Between a belt slide's drive housing and the customer's gearhead sits an adapter that centres the gearhead on the slide's input shaft and takes up to 24 N m of reaction torque. The gearhead has a 70 h7 spigot 3 mm high, four M6 screws on a 90 mm circle and a 19 mm shaft 35 mm long; the housing lid is 12 mm thick, with a 47 mm bore in which a 9 mm wide bearing sits flush with the inner face, and it offers screw holes on the same 90 mm circle, entered from inside. Measured outward from the lid's outer face, the slide's hollow shaft has its bore's floor at -11 mm and ends at +20, and carries a 45 mm clamp collar from +5 to +20 whose screw, 18 mm off the axis, must be tightened after the gearhead is on; the lid's own screw heads, 50 mm to each side, stay accessible, and 600 adapters are needed a year.

The gearhead's shaft sets the thickness. It is 35 mm long and the bore ends 11 mm below the lid's face, so the adapter must be over 24 mm thick; 25 mm leaves 1 mm free.

It is milled from 6061-T6. The 70 mm recess and the through bore are cut together, and the pilot is then clocked from that bore, so both ends share one axis. The pilot fits the lid's 47 mm bore and is 2.7 mm high. It keeps the bearing's outer ring in place with 0.3 mm of float.

A 54 mm chamber gives the collar 4.5 mm all round, and the head of its M6 screw, which swings out past the rim, about 2 mm. An 8 mm hole in one side admits the hex key. The four M6 threads go right through: lid screws enter from one end and gearhead screws from the other. At 76 mm square the body leaves the lid's screws free.

The model, in OpenSCAD:

```openscad
/*
Motor adapter.

Y runs outward along the input shaft's axis, and the lid's outer face is at Y = 33.
*/

$fn = 192;

EPS = 0.01;
BOTH = [-1, 1];
EDGE = 0.5;  // chamfer on the outlines of milled pieces
LEAD_IN = 0.4;  // chamfer at the mouth of the gearhead's recess
BOX_FAR_Y = 21;
LID_T = 12;
LID_Y = BOX_FAR_Y + LID_T;
HUB_BEARING = [30, 47, 9, 35.4];  // 6906-2RS
END_FLOAT = 0.3;
ADAPTER_W = 76;
ADAPTER_T = 25;
ADAPTER_R = 6;
MOTOR_FACE_Y = LID_Y + ADAPTER_T;
REGISTER_D = 70;  // H7
REGISTER_DEPTH = 3.5;
GEARHEAD_PCD = 90;
GEARHEAD_HOLES = [for (a = BOTH, b = BOTH) [a, b] * GEARHEAD_PCD / 2 * sqrt(0.5)];
PILOT_D = 46.98;  // the pilot shares the lid's bore with the bearing, and keeps its outer ring
PILOT_BORE = 42;
PILOT_H = LID_T - HUB_BEARING[2] - END_FLOAT;
CHAMBER_D = 54;
CHAMBER_DEPTH = 22;
ACCESS_D = 8;
SLEEVE_FROM = 38;
COLLAR_W = 15;
COLLAR_SCREW_R = 18;
COLLAR_Y = SLEEVE_FROM + COLLAR_W / 2;

// Rotations that point Z along +X and +Y
FRONT = [0, 90, 0];
FAR = [-90, 0, 0];


// A place whose Z axis points out of the work, along way.
module at(point, way) {
    translate(point) rotate(way) children();
}

module drill(d, depth, sink = 0) {
    translate([0, 0, -depth]) cylinder(h = depth + EPS, d = d);
    if (sink > 0) {
        h = (sink - d) / 2;
        translate([0, 0, -h]) cylinder(h = h + EPS, r1 = d / 2, r2 = sink / 2 + EPS);
    }
}

module rounded_square(w, r) {
    offset(r = r) square(w - 2 * r, center = true);
}

// The plate, chamfered around its motor face.
module plate() {
    hull() {
        linear_extrude(ADAPTER_T - EDGE) rounded_square(ADAPTER_W, ADAPTER_R);
        linear_extrude(ADAPTER_T) rounded_square(ADAPTER_W - 2 * EDGE, ADAPTER_R - EDGE);
    }
}

// The pilot, chamfered at its free end.
module pilot() {
    rotate_extrude()
        polygon([
            [0, -PILOT_H],
            [PILOT_D / 2 - EDGE, -PILOT_H],
            [PILOT_D / 2, -PILOT_H + EDGE],
            [PILOT_D / 2, EPS],
            [0, EPS]
        ]);
}

module adapter() {
    difference() {
        at([0, LID_Y, 0], FAR) {
            plate();
            pilot();
        }
        at([0, MOTOR_FACE_Y, 0], FAR) {
            drill(REGISTER_D, REGISTER_DEPTH, REGISTER_D + 2 * LEAD_IN);
            drill(CHAMBER_D, CHAMBER_DEPTH);
            drill(PILOT_BORE, ADAPTER_T + PILOT_H + EPS);
        }
        for (p = GEARHEAD_HOLES)
            at([p[0], MOTOR_FACE_Y, p[1]], FAR) drill(6, ADAPTER_T + EPS);
        at([ADAPTER_W / 2, COLLAR_Y, COLLAR_SCREW_R], FRONT) drill(ACCESS_D, ADAPTER_W / 2);
    }
}

adapter();
```
